- Purpose: hold a battery cell under a circuit board and keep it from rattling in flight.
- Cell below: flat top 15 × 17 mm inside its rounded edges; 4.2 g with its protection board.
- Circuit board above: its underside is 2.5 mm over the cell's top once everything is closed. Before that, the cell hangs from the board while its leads are soldered.
- The pouch must not be dented, and may swell a little with age.
- Vibration from four small motors; a 1 m drop.
- Indoor air, 5 to 35 °C, with the cell up to an estimated 65 °C.
- One per aircraft, 200,000 aircraft a year.

A soft pad with adhesive on both faces does both jobs: it carries the cell during soldering and presses it down afterwards. Foam sheet 3 mm thick is squeezed to 2.5 mm in the closed body, or 17%, which takes up play and still leaves some give for a swelling pouch.

At 8 × 12 mm it stays well inside the cell's flat top. The hanging cell pulls with 0.0042 kg × 9.81 = 0.04 N on about 95 mm², or 0.4 kPa, which is little for a foam tape. The rounded corners, 1 mm in radius, are less likely to peel. The outline is cut with a steel-rule die. How the adhesive holds at 65 °C is to be tested.

CAD program (CadQuery, mm):

```python
"""Foam pad."""

import cadquery as cq

DIE_CORNER = 1
PAD_W, PAD_L, PAD_T = 8, 12, 3  # the pad is drawn free, though cell and flight board squeeze it to 2.5

result = (
    cq.Workplane("XY")
    .rect(PAD_W, PAD_L)
    .extrude(PAD_T)
    .edges("|Z")
    .fillet(DIE_CORNER)
)
```
